The rear skin of a round robot base is a removable sheet of 1.5 mm steel, about 1.6 kg. It needs a stiff top edge, by which it hangs from the deck above.

Datum: the base's centre, y to the rear; heights from the deck's underside.
- Skin: inside radius 263.5 mm, spanning 66° each side of the rear.
- Deck: lies on this piece; M5 screws come down through it at (±78, 232) and reach 7 mm below its underside.
- Fixed front support: ends at y 103.4. Leave a gap of a few millimetres.
- Push buttons hang through the deck at (±95, 212) and need 14 mm radius each.
- An M4 earth stud, 4 mm hole, at (−210, 147).
- The skin is taken off to the rear for service and wiped daily.
- Quantity: 200 a year.

The screws come from above and nobody can hold a nut inside, so the threads belong in this piece. S235 5 mm thick gives an M5 thread one diameter of length, ample for a 1.6 kg skin. It also welds to the skin and is coated with it.

The shape is an arc, laser cut flat. Its outer edge at radius 263.4 mm leaves 0.1 mm for the weld, and it is 13.4 mm wide. The screws sit at radius 245 mm, inward of that band, so each gets a lobe of 9 mm radius. Widening the whole arc to take them would bring it in to 236 mm, and the buttons reach out to 246.

The ends stop at y 107.4, 4 mm from the front support, so the skin can leave without catching. The earth stud's 4 mm hole lies in the plain part of the arc.

The part in build123d (millimetres):

```python
"""Rear rim. z = 0 is its own underside, 5 below the deck's underside; x and y are from the base's centre."""

import math
from build123d import *

STUD_HOLE = 4
THIN = 1.5
PLATE = 3
THICK = 4
BAR = 5
WELD_GAP = 0.1


def polar(radius, angle):
    return radius * math.cos(math.radians(angle)), radius * math.sin(math.radians(angle))


def pair(x, y):
    return [(-x, y), (x, y)]


def four(x, y):
    return pair(x, -y) + pair(x, y)


BASE_R, BASE_FLAT = 265, 243
SHELL_ARC = 2 * math.degrees(math.asin((BASE_FLAT - THIN) / (BASE_R - THIN)))  # degrees of the round part between the base's two flat sides
SIDE_L = 2 * polar(BASE_R - THIN, SHELL_ARC / 2)[0]
DECK_Z = 313
SLOT_TOP = 239
RIM_W = 15
RIM_LOBE_R = 9
RIM_GAP = 2
DECK_UNDER = DECK_Z - PLATE
DECK_SCREWS = four(234, 77) + four(78, 232)
ANTENNA_HOLES = pair(69, -222)
ANTENNA_HOLE = 6.5
FLOOR_Z = 85
FLOOR_TOP = FLOOR_Z + THICK
TRAY_POST_L = 90
TRAY_Z = FLOOR_TOP + TRAY_POST_L
TRAY_TOP = TRAY_Z + BAR
PILLAR_L = 60
FOOT_Z = DECK_Z + PILLAR_L
COLUMN_Z, COLUMN_H = FOOT_Z + PLATE, 806
TOP_Z = COLUMN_Z + COLUMN_H
WAY_R = 80
CAP_POST_L = 38
LID_Z = TOP_Z + PLATE + CAP_POST_L
EARTHS = {
    "Tray": ((-92, 118), TRAY_TOP, BAR, 180),
    "Floor plate": ((-190, 95), FLOOR_TOP, THICK, 130),
    "Rear rim": (polar(256, 145), DECK_UNDER - BAR, -BAR, -35),
    "Slot ceiling": ((-112, -20), SLOT_TOP + THIN, THIN, 90),
    "Deck": ((-52, -2), DECK_Z, PLATE, 90),
    "Foot plate": ((0, -58), COLUMN_Z, PLATE, 180),
    "Top plate": (polar(WAY_R, 225), TOP_Z + PLATE, PLATE, 45),
    "Lid plate": ((0, -30), LID_Z, -THICK, -90),
}
EARTH_AT = {name: earth[0] for name, earth in EARTHS.items()}


def outline(inset):
    """The base from above, less an inset: a circle with two flat sides."""
    with BuildSketch() as plan:
        Circle(BASE_R - inset)
        Rectangle(2 * (BASE_FLAT - inset), 2 * BASE_R, mode=Mode.INTERSECT)
        fillet(plan.vertices(), 5)
    return plan.sketch


def holes(points, d):
    """Round holes in the sketch that is being drawn."""
    with Locations(*points):
        Circle(d / 2, mode=Mode.SUBTRACT)


def facing(y):
    """A sketch plane at y whose axes are x and z; it is extruded toward -y."""
    return Plane.XZ.offset(-y)


cut_at = SIDE_L / 2 + RIM_GAP
keep = Keep.BOTTOM

with BuildPart() as ring:
    with BuildSketch():
        add(outline(THIN + WELD_GAP))
        with BuildSketch(mode=Mode.SUBTRACT):
            add(outline(RIM_W))
            holes(DECK_SCREWS[:4], 2 * RIM_LOBE_R + 4)
            holes(DECK_SCREWS[4:], 2 * RIM_LOBE_R)
            holes(ANTENNA_HOLES, 4 * RIM_LOBE_R + 4)
        holes(DECK_SCREWS, 5)  # tapped
        holes(ANTENNA_HOLES, ANTENNA_HOLE)
        holes([EARTH_AT["Rear rim"]], STUD_HOLE)
        split(bisect_by=facing(cut_at), keep=keep)
    extrude(amount=BAR)

result = ring.part
```
